Twelve M16 socket screws hold a robot's shoulder gearbox against a cast aluminium wall. Each pulls with about 130 kN, and its head, 24 mm across, would sink into the casting. The wall stands roughly 200 MPa. Put something between heads and wall that prevents this.

The screws lie on radius 152 mm round the shoulder's axis, the first at 15°. The wall's holes are 17.5 mm. The milled seat is 332 mm in diameter. Inside it, a motor and two oil plugs take up everything to a diameter of 258. The joint carries the shoulder's full torque in both directions, so the preload must last for years. One per robot, 300 a year.

Bare heads would press on 212 mm² each: 130,000 / 212 = 613 MPa, three times what the casting bears. One steel ring under all twelve spreads the force and can't turn or get lost as loose washers can.

It is laser-cut from 8 mm C45 and blackened. Through 8 mm the force widens from 24 to about 40 mm. Cut off by the ring's edges and less the hole, that leaves some 830 mm² and about 160 MPa on the aluminium.

The ring is 330 mm outside and 270 inside, which fits the seat with 1 mm a side and clears motor and plugs by 6. At radius 152 the heads stay 1 mm inside the outer edge. The twelve holes are 17.5 mm, like those in the wall.

The model, in build123d:

```python
"""Pressure ring. Spreads the preload of the shoulder gearbox's screws over the cast wall, at about 160 MPa"""

import math
from build123d import *

def polar(radius, angle, centre=(0, 0)):
    return centre[0] + radius * math.cos(math.radians(angle)), centre[1] + radius * math.sin(math.radians(angle))


def circle_of(radius, count, first=0, centre=(0, 0)):
    return [polar(radius, first + 360 * k / count, centre) for k in range(count)]


CLEARANCE = {3: 3.4, 4: 4.5, 5: 5.5, 6: 6.6, 8: 9, 10: 11, 12: 13.5, 16: 17.5, 20: 22, 24: 26}
RV2_CASE_BOLTS = circle_of(152, 12, 15)
PRESSURE_RING_T = 8
outside = 330
thickness = PRESSURE_RING_T
holes = [(270, [(0, 0)]), (CLEARANCE[16], RV2_CASE_BOLTS)]
ears = ()

with BuildPart() as plate:
    with BuildSketch():
        Circle(outside / 2)
        for mode, circles in ((Mode.ADD, ears), (Mode.SUBTRACT, holes)):
            for d, places in circles:
                with Locations(*places):
                    Circle(d / 2, mode=mode)
    extrude(amount=thickness)

result = plate.part
```
